Please design the arm that holds a 7 inch monitor behind a robot's mast, where the operator stands. It is for indoor use, one a year, and visible.

Datum: the lower of two M5 threads in the mast's flat side face. The second is 56 mm above it. One takes a screw, the other a hand knob.
- The monitor's back plane is vertical and stands at 64° to that face. The two planes meet in a line 51 mm behind the threads.
- The monitor has four M4 threads, 30 mm apart across and 38 mm in height. The nearer pair is 19 mm from that line, and their middle is 21 mm above the datum.
- A lead tie ends 11 mm in front of the threads, and another mast plate starts 32 mm below the datum.

The monitor weighs 0.42 kg. People press its far edge, 90 mm from the line, with up to 30 N.

Two flat faces at 64° call for one strip with one bend. I laser-cut it from 3 mm 5052-H32, which bends without cracking at an inside radius of 5 mm, and anodise it black.

The press at the monitor's edge governs, not its weight. It pulls the strip off the mast, so the strip bends up to the threads: 30 N x 112 mm = 3.4 N·m. There the strip is 3 mm thick and 96 mm high, less two holes of 5.5 mm. Its section modulus is 128 mm³, so the stress is 26 MPa, far below yield.

The 96 mm also covers both mast threads, 56 mm apart, and the monitor's pattern. The lower edge ends 27 mm below the datum, 5 mm above the next plate. The front edge stops 7 mm ahead of the threads, clear of the lead tie.

The leg on the monitor is 60 mm long. Its nearer holes begin about 17 mm from the corner, outside the bend, so they stay round. Holes are 5.5 mm for M5 and 4.5 mm for M4, which takes up the bend's tolerance.

CAD program (FreeCAD, mm):

```python
"""Display bracket.

The datum, the lower thread in the mast's side face, lies at (54, 289, 672). x runs out of that face, y to the back and z up.
"""

import math
import FreeCAD as App
import Part
from FreeCAD import Vector

UP = Vector(0, 0, 1)
RIGHT = Vector(-1, 0, 0)
BACK = Vector(0, 1, 0)
BOTH = (1, -1)
CLEAR = {2: 2.4, 3: 3.4, 4: 4.5, 5: 5.5, 6: 6.6, 8: 9.0}


def sin(degrees):
    return math.sin(math.radians(degrees))


def cos(degrees):
    return math.cos(math.radians(degrees))


def corners(dx, dy, x=0, y=0):
    return [(x + a * dx / 2, y + b * dy / 2) for a in BOTH for b in BOTH]


upright_x = 44
upright_t = 10
spine_x = upright_x + upright_t
display_turn = 26
display_y = 340
display_z = 693
bracket_t, bracket_r, bracket_h, bracket_y = 3, 5, 96, 282
knob_at, bracket_screw_at = (289, 728), (289, 672)
display_screws = corners(30, 38, -28)            # AMPS pattern
bracket_path = [(spine_x, bracket_y), (spine_x, display_y), (spine_x + 60 * cos(display_turn), display_y + 60 * sin(display_turn))]
DISPLAY = (App.Placement(Vector(spine_x, display_y, display_z), App.Rotation(UP, display_turn))
           * App.Placement(Vector(6, 0, 0), App.Rotation(RIGHT, UP, BACK, "ZXY")))


def folded(path, t, r, z):
    """The section of a sheet with one bend to the left, that lies to the left of path."""
    start, bend, end = [Vector(x, y, z) for x, y in path]
    m = UP.cross(bend - start).normalize()
    n = UP.cross(end - bend).normalize()
    middle = (m + n).normalize()
    centre = bend + (m + n) * ((r + t) / (1 + m.dot(n)))
    near = [centre - v * (r + t) for v in (m, middle, n)]
    far = [centre - v * r for v in (n, middle, m)]
    return Part.Face(Part.Wire([
        Part.LineSegment(start, near[0]).toShape(),
        Part.Arc(*near).toShape(),
        Part.LineSegment(near[2], end).toShape(),
        Part.LineSegment(end, end + n * t).toShape(),
        Part.LineSegment(end + n * t, far[0]).toShape(),
        Part.Arc(*far).toShape(),
        Part.LineSegment(far[2], start + m * t).toShape(),
        Part.LineSegment(start + m * t, start).toShape(),
    ]))


path = bracket_path[::-1]
bracket = folded(path, bracket_t, bracket_r, display_z - bracket_h / 2).extrude(UP * bracket_h)

holes = [Part.makeCylinder(CLEAR[5] / 2, bracket_t, Vector(spine_x, y, z), Vector(1, 0, 0))
         for y, z in (knob_at, bracket_screw_at)]
into_display_face = DISPLAY.Rotation.multVec(Vector(0, 0, -1))
holes += [Part.makeCylinder(CLEAR[4] / 2, bracket_t, DISPLAY.multVec(Vector(x, y, 0)), into_display_face)
          for x, y in display_screws]
bracket = bracket.cut(holes)

result = bracket
Part.show(result)
```
